A robot's base has a horizontal gap in front, through which a laser scanner looks out. This part is the gap's floor. Datum is the base's centre; the front is at y = -380.

Its top lies 219 mm above the floor and carries the 250 g scanner on two M3 screws from below, at (±27, -288). The scanner's leads, three of 3 to 4 mm, go down between them. Two 20 mm posts with M8 threads support it at (±140, -225), their tops at 209 mm. The front skin ends at 209 mm too. In plan it follows x = ±284 and y = -380 with R100 corners. Behind, a wall stands at y = -130 and slants back at both ends to y = -112 at the sides. A camera housing, 275.6 mm wide, fills the middle of the front edge back to y = -352.2.

A beam tilted slightly downward should clear the rim. Indoor use, painted white, 150 a year.

Post tops and scanner fix a thickness of 10 mm, and the load is only a light sensor. ABS sheet is stiff enough at that thickness, light, and takes paint. At 150 a year a mould for a flat plate would not pay, so I rout it from sheet.

The top edge has a 9 mm bevel round the front and sides, down to a rim of 1 mm. A beam that dips a little still gets out, and the plate meets the skin below in a thin line. The notch for the camera housing is 276 mm wide and 28 mm deep, with 0.2 mm of play a side and R6 corners that the cutter can make.

The post screws are countersunk M8, so that nothing stands up in the scanner's view. A 12 mm hole between the scanner's screws takes its leads. All holes are drilled in a jig.

The part in CadQuery (millimetres):

```python
"""Sill. Its underside is z = 0, which lies 209 above the floor; x and y count from the base's centre."""

import cadquery as cq

BASE_W = 568
BASE_L = 760
BASE_R = 100
LIP_T = 10
LIP_BEVEL = 9
GAP_BACK, GAP_BEVEL = -130, 18  # how deep the scanner's gap is
SCOOP_W = 256
SCOOP_BLOCK = 28
SCANNER_Y = 72 - BASE_L / 2
SILL_POSTS = (140, -225)
SCANNER_LEAD = 20
CLEAR = {2: 2.4, 2.5: 2.9, 3: 3.4, 4: 4.5, 5: 5.5, 6: 6.6, 8: 9, 10: 11}  # ISO 273, medium
FLAT_HEAD = 2.24  # ISO 10642, times the thread
FLUSH = 0.25  # how far a countersunk head lies under the face


def both(points):
    """Points and their mirror images in x."""
    return [(side * x, *rest) for x, *rest in points for side in (-1, 1)]


BASE_FRONT, BASE_SEAM = -BASE_L / 2, GAP_BACK + GAP_BEVEL

SCANNER_SCREWS = both([(27, SCANNER_LEAD)])

bevelled = (
    cq.Workplane("XY")
    .box(BASE_W, BASE_L, LIP_T, centered=(True, True, False))
    .edges("|Z").fillet(BASE_R)
    .faces(">Z").edges().chamfer(LIP_BEVEL)
)

# The plan of the gap's floor
plan = (
    cq.Workplane("XY")
    .polyline([
        (-BASE_W / 2, BASE_FRONT), (BASE_W / 2, BASE_FRONT),
        (BASE_W / 2, BASE_SEAM - 4), (BASE_W / 2 - 3, BASE_SEAM - 4),
        (BASE_W / 2 - GAP_BEVEL + 1, GAP_BACK), (GAP_BEVEL - 1 - BASE_W / 2, GAP_BACK),
        (3 - BASE_W / 2, BASE_SEAM - 4), (-BASE_W / 2, BASE_SEAM - 4),
    ])
    .close()
    .extrude(LIP_T)
    .edges("|Z").filter(lambda e: abs(e.Center().y - GAP_BACK) < 0.1).fillet(8)
)

# The scoop's notch
notch = (
    cq.Workplane("XY", origin=(0, BASE_FRONT, 0))
    .rect(SCOOP_W + 20, 2 * SCOOP_BLOCK)
    .extrude(LIP_T)
    .edges("|Z").fillet(6)
)

lip = bevelled.intersect(plan).cut(notch)

# posts
lip = (
    lip.faces(">Z").workplane(origin=(0, 0, LIP_T))
    .pushPoints(both([SILL_POSTS]))
    .cskHole(CLEAR[8], FLAT_HEAD * 8 + 2 * FLUSH, 90)
)

# scanner
lip = (
    lip.faces(">Z").workplane(origin=(0, 0, LIP_T))
    .pushPoints([(x, SCANNER_Y + y) for x, y in SCANNER_SCREWS])
    .hole(CLEAR[3])
)

# cable
lip = (
    lip.faces(">Z").workplane(origin=(0, 0, LIP_T))
    .pushPoints([(0, SCANNER_Y + SCANNER_LEAD)])
    .hole(12)
)

result = lip
```
